- Left-handed propeller for a ducted thruster on an inspection ROV.
- Motor: 0.45 N m at 3,200 rpm, in both directions. At least 35 N of thrust is wanted. The magnetic drive slips at 0.7 N m.
- Datum: rear face of the hub's ball bearing, z towards the duct's exit.
- Bonded into the hub: ball bearing, 37 mm outside, z 0 to 4; magnet ring, 36 mm outside, z 5 to 23; bush, 12 mm outside, z 30.4 to 40.4, with a 16 × 1 flange behind it.
- A fixed cup, 25 mm across, reaches inside to z = 28.
- Duct: bore 107 mm at its narrowest. Guard vanes end at z = −3 and begin again at z = 29, where a fixed nose of 44 mm starts; it is hollow, 38 mm inside.
- Sea water, sand, weed.
- Yearly need: 450.

Thrust follows from torque and pitch: 2π × 0.45 / 0.075 = 38 N before losses, so the pitch is 75 mm. Whether 35 N remain has to be tested. It has two blades of 104 mm diameter, with nearly 2 mm of room to the duct. Their sections are plain ellipses, which work the same in reverse.

When the drive slips, thrust cannot pass 59 N. Half of that on one blade, 38 mm out, bends its root, about 24 × 3.9 mm, to some 14 MPa. PA12 bears that.

The hub is 44 mm across, in line with the fixed nose, and its stepped front reaches into the nose's hollow. It keeps 3 mm or more of wall round bearing and magnets. All pockets are 0.25 mm wide of their parts all round, because a mandrel centres those while the glue sets. The printed bores then need no machining.

Sintered powder builds twisted blades and stepped pockets without a tool, which suits a propeller needed in two hands.

The part in CadQuery (millimetres):

```python
"""Left propeller. z = 0 is the duct's exit here; the brief's datum, the rear face of the hub's ball bearing, lies at z = -41."""

import math
import cadquery as cq

NOSE_R = 22
PROP_R, PROP_PITCH, BLADE_Z = 52, 75, -28
BLADE = [(20, 24, 4), (32, 25, 3.2), (44, 23, 2.4), (54, 20, 1.8)]  # radius, chord, thickness
CUP_R = 12.5
CUP_TOP = -13
MAGNET_Z, MAGNET_L, OUTER_MAGNET_R = -36, 18, 18
HUB_Z = -41
HUB_BEARING_D = 37
HUB_BEARING_W = 4
AXLE_WASHER_T = 1.2

BUSH_L = 10
BUSH_D = 12
BUSH_FLANGE_T = 1
END_PLAY = 0.3
BUSH_Z = CUP_TOP + AXLE_WASHER_T + END_PLAY / 2 + BUSH_FLANGE_T
HUB_GAP = 0.25  # round bush, magnet ring and bearing, which a mandrel centres while they are bonded in
PROP_HUB = [(HUB_BEARING_D / 2 + HUB_GAP, HUB_Z), (NOSE_R, HUB_Z), (NOSE_R, -14), (17, -14), (16.5, BUSH_Z + 3.2), (9.5, BUSH_Z + 3.2), (9, BUSH_Z + BUSH_L - 0.5), (BUSH_D / 2 + HUB_GAP, BUSH_Z + BUSH_L - 0.5),
            (BUSH_D / 2 + HUB_GAP, BUSH_Z), (CUP_R + 1.5, BUSH_Z), (CUP_R + 1.5, MAGNET_Z + MAGNET_L), (OUTER_MAGNET_R + HUB_GAP, MAGNET_Z + MAGNET_L), (OUTER_MAGNET_R + HUB_GAP, HUB_Z + HUB_BEARING_W),
            (HUB_BEARING_D / 2 + HUB_GAP, HUB_Z + HUB_BEARING_W)]


def make_right_propeller():
    sections = [
        cq.Workplane("YZ", origin=(radius, 0, BLADE_Z))
        .ellipse(chord / 2, thickness / 2, rotation_angle=math.degrees(math.atan(PROP_PITCH / (2 * math.pi * radius))))
        .val()
        for radius, chord, thickness in BLADE
    ]
    # the cylinder's seam is turned away from the blade's tip
    tip = cq.Workplane("XY").circle(PROP_R).extrude(100, both=True).rotate((0, 0, 0), (0, 0, 1), 90)
    blade = cq.Workplane(obj=cq.Solid.makeLoft(sections)).intersect(tip)

    propeller = (
        cq.Workplane("XZ")
        .polyline(PROP_HUB)
        .close()
        .revolve(360, (0, 0, 0), (0, 1, 0))
        .edges("%CIRCLE")
        .filter(lambda e: e.Center().z > -15 and min(abs(e.radius() - NOSE_R), abs(e.radius() - 16.5)) < 0.01)
        .fillet(2)
        .edges("<Z")
        .chamfer(0.5)
    )
    for angle in (75, 255):
        propeller = propeller.union(blade.rotate((0, 0, 0), (0, 0, 1), angle))
    return propeller


result = make_right_propeller().mirror("XZ")
```
